- Holds a 6004 ball bearing (42 mm outside, 12 mm wide) at each end of a breaker's main shaft.
- The shaft, with levers welded on, is put between the side walls first. Bearing and housing follow from outside.
- Wall: 12 mm thick in all, bored 48 mm. Measured inward from its outer face, the bearing lies from 6 to 18 mm, and a lever turns from 20 mm on.
- The shaft's shoulder backs the inner ring on the inboard side; the housing must stop the bearing from moving outward.
- A plastic cap closes the outside. Its bead, 49.2 mm across, needs a 50 mm rim to snap behind, 1 mm off the wall; its floor lies 2 mm off the wall.
- Radial load about 2 kN: an outer link's 1.8 kN and a spring's 1.0 kN, shared with a support 222 mm inboard.
- Dust and condensation; 2,400 a year.

This is a round part with close diameters on one axis, so it is turned from free-cutting bar. Zinc keeps rust off, with the bearing's seat masked so that the coat doesn't change the fit.

The outside is 48.04 mm for a light press in the 48 mm bore, and the seat is 42.03 mm for the 42 mm bearing. Both have 0.5 mm lead-ins at the inner end, where pressing starts. The press into the wall closes this 3 mm thick ring by up to 0.03 mm, which leaves the seat at 42.00 mm or more. A seat of 41.98 mm would make about 0.05 mm of grip on a bearing that has only 0.005 to 0.020 mm of play inside, and even 42.02 mm could make 0.01 mm. Lip and shaft shoulder keep the bearing in place, so it needs no press of its own.

A lip with a 35 mm bore stands outside the bearing and stops its outer ring. With the shaft's shoulder on the other side, the two housings also locate the shaft endwise.

The housing itself is held by a flange on the wall's outer face and a circlip on its inner face, 12 mm apart. The circlip's groove, 45.5 mm across, still leaves 1.7 mm of wall over the bearing. It is 2.5 mm wide for a 1.75 mm circlip, which allows a wall of up to 12.7 mm. With a groove of 1.85 mm, a wall more than 0.1 mm over its 12 mm would keep the circlip out, and paint and plate tolerance easily add that. On a wall of just 12 mm the circlip has 0.75 mm of play; there the press holds the housing still, and the circlip stops it if the press slips.

The flange does a second job. It is 49.2 mm across for its first millimetre and 50 mm for the next, so the cap's bead snaps behind it without screws.

The part in build123d (millimetres):

```python
"""Main housing."""

import math
from build123d import *

SIDE_X = 294
SIDE_T = 4
MAIN_BEARING_X = 276
BEARING_D = 42
BEARING_W = 12
HOUSING_D = 48
CAP_BEAD_H = 1
BEARING_BOSS_T = 8
HOUSING_CIRCLIP = (45.5, 55, 1.75)
LEAD_IN = 0.5
BUSH_GRIP = 0.04
SEAT_CLOSING = 0.03  # the press into the wall closes the bearing's seat by up to so much
WALL_PLAY = 0.75  # the painted wall may be so much thicker before it keeps the circlip out
FRONT = Plane.XZ
CUT = Mode.SUBTRACT
BEARING_BOSS_X = SIDE_X - SIDE_T - BEARING_BOSS_T


def outline(*corners):
    """A face from corners (u, v), or (u, v, radius) where they are rounded."""
    if sum(a[0] * b[1] - b[0] * a[1] for a, b in zip(corners, corners[1:] + corners[:1])) < 0:
        corners = corners[::-1]
    ends = []
    for before, corner, after in zip(corners[-1:] + corners[:-1], corners, corners[1:] + corners[:1]):
        tip, radius = Vector(corner[:2]), corner[2] if len(corner) > 2 else 0
        back, on = (Vector(before[:2]) - tip).normalized(), (Vector(after[:2]) - tip).normalized()
        half = math.radians(back.get_angle(on)) / 2
        middle = tip + (back + on).normalized() * (radius / math.sin(half) - radius) if radius else None
        ends.append((tip + back * (radius / math.tan(half)), middle, tip + on * (radius / math.tan(half))))
    edges = []
    for (start, middle, end), following in zip(ends, ends[1:] + ends[:1]):
        if middle is not None:
            edges.append(Edge.make_three_point_arc(start, middle, end))
        if (following[0] - end).length > 1e-6:
            edges.append(Edge.make_line(end, following[0]))
    return Face(Wire(edges))


def half_section(*corners):
    """The half of a turned piece, as corners (radius, z)."""
    return FRONT * outline(*corners)


def steps(*rows, bore=0, lead=(0, 0)):
    """The half of a stepped shaft or bush, from rows (diameter, from, to); lead: the chamfers at its two ends."""
    wall = [corner for d, z0, z1 in rows for corner in ((d / 2, z0), (d / 2, z1))]
    (r0, z0), (r1, z1) = wall[0], wall[-1]
    foot = [(r0 - lead[0], z0), (r0, z0 + lead[0])] if lead[0] else wall[:1]
    head = [(r1, z1 - lead[1]), (r1 - lead[1], z1)] if lead[1] else wall[-1:]
    return half_section((bore / 2, z0), *foot, *wall[1:-1], *head, (bore / 2, z1))


def bearing_housing(inward, rim, lip_z, bearing=BEARING_D + SEAT_CLOSING, outside=HOUSING_D + BUSH_GRIP, stock=0):
    """Goes into a plate from its outer face, which is z = 0; rim: the corners of its flange; stock: for the boring head."""
    bore, seat, flange_t, mouth = bearing / 2 - stock, outside / 2, rim[-1][1], LEAD_IN + stock
    with BuildPart() as housing:
        revolve(half_section((bore, mouth - inward), (bore + mouth, -inward), (seat - LEAD_IN, -inward), (seat, LEAD_IN - inward), (seat, 0), *rim, (17.5, flange_t), (17.5, lip_z), (bore, lip_z)), Axis.Z)
    return housing.part


groove, outside, thickness = HOUSING_CIRCLIP
with BuildPart() as housing:
    add(bearing_housing(SIDE_X - MAIN_BEARING_X, [(24.6, 0), (24.6, CAP_BEAD_H), (25, CAP_BEAD_H), (25, 2, 0.6)], MAIN_BEARING_X + BEARING_W - SIDE_X))
    revolve(steps((outside, BEARING_BOSS_X - SIDE_X - thickness - WALL_PLAY, BEARING_BOSS_X - SIDE_X), bore=groove), Axis.Z, mode=CUT)

result = housing.part
```
